- Side plate of a curved log-grapple jaw; two per jaw, inner faces 138.5 mm from the middle. Datum: jaw pivot (0, 0), jaw closed, X toward the tip, Z up.
- Pivot pin: 35 mm, held by an M8 screw at (13.1, −32.5).
- Cross tube: 76.2 mm, centre (1, −101), welded in.
- Tip plate: welded between the two side plates, its back running from (578, −150) to (618, −81).
- A 30 mm pin with a 36.5 mm circlip must pass through at (93, −18).
- The pin's keeper and screw stand 13.3 mm out from the outer face. Another jaw passes 162.5 mm from the middle: over the end of the cross tube, which stands 3 mm out from the outer face, but some 70 mm clear of the keeper in side view. Each jaw can slide 1.5 mm either way along its pivot.
- The jaw's back may reach 285 mm below the pivot.
- Load: 8 kN at the tip edge, square to its radius.
- Scrapes on stones and frozen ground.
- 1,000 a year.

The claw has to be slim to dig under a log, so its thin end decides the steel. Some 110 mm behind the edge, just clear of the tip plate, the plate is only about 22 mm deep. If one corner of the tip catches, 8 kN bends it there with about 490 N·m, or some 610 MPa. Structural steel would stay bent; 450 HB wear steel yields at roughly twice that stress, and also resists the stones.

Thickness is not tight. The passing jaw leaves 24 mm. It never comes over keeper and screw, only over the tube's end, which takes 3 mm. A 9.53 mm plate fits with 11.5 mm to spare, or 8.5 mm when both jaws have slid 1.5 mm toward each other.

From the tip the plate deepens toward the tube, as the bending grows, and every corner on the way has a large radius, so that nothing starts a crack. The tube passes through a hole 0.3 mm larger than itself and can be welded all round. A 46 mm opening lets pin and circlip through. There is also a 12 mm hook hole.

Outline and holes are laser cut, then the M8 thread is tapped and the pivot hole is finished in line.

The model, in build123d:

```python
"""Narrow plate, drawn flat: X and Y here are the brief's X and Z, and the thickness runs along Z."""

from math import acos, cos, radians, sin, tan
from build123d import *

T10 = 9.53
TUBE_D = 76.2
WELD_GAP = 0.3  # the hole's diameter over that of the tube that is welded into it
TIE_PIN = (93, -18)
NARROW_TUBE = (1, -101)
NARROW_OUTLINE = [(604, -118, 0), (568, -162, 120), (456, -242, 380), (143, -276, 465), (-57, -118, 100),
                  (-30, 52, 90), (130, 66, 80), (151, -150, 185), (456, -230, 330), (595, -115, 0)]
NARROW_HOOK_HOLE = (204, -182)
HOOK_HOLE_D = 12
ACCESS_D = 46
PIVOT_D = 35
KEEPER_ARM = 35
NARROW_KEEPER_WAY = 292


def polar(r, angle, centre=(0, 0)):
    return centre[0] + r * cos(radians(angle)), centre[1] + r * sin(radians(angle))


def rounded(corners, plane=Plane.XY):
    """A closed outline through corners (x, y, radius), each rounded with its own radius."""
    turns = []
    for before, (x, y, r), after in zip(corners[-1:] + corners[:-1], corners, corners[1:] + corners[:1]):
        here = Vector(x, y)
        a, b = (Vector(*before[:2]) - here).normalized(), (Vector(*after[:2]) - here).normalized()
        run = r / tan(acos(a.dot(b)) / 2)
        turns.append((here + a * run, here + b * run, -a))
    with BuildSketch(plane) as outline:
        with BuildLine():
            for (start, end, way), (following, _, _) in zip(turns, turns[1:] + turns[:1]):
                if (end - start).length:
                    TangentArc(start, end, tangent=way)
                Line(end, following)
        make_face()
    return outline.sketch


def keeper_screw(pin, way):
    return polar(KEEPER_ARM, way, pin)


def jaw_plate(outline, thickness, *holes):
    with BuildPart() as plate:
        extrude(outline, thickness, dir=(0, 0, 1))
        for centre, d in holes:
            with Locations(centre):
                Hole(d / 2)
    return plate.part


result = jaw_plate(rounded(NARROW_OUTLINE), T10, ((0, 0), PIVOT_D), (keeper_screw((0, 0), NARROW_KEEPER_WAY), 8), (NARROW_TUBE, TUBE_D + WELD_GAP), (NARROW_HOOK_HOLE, HOOK_HOLE_D), (TIE_PIN, ACCESS_D))
```
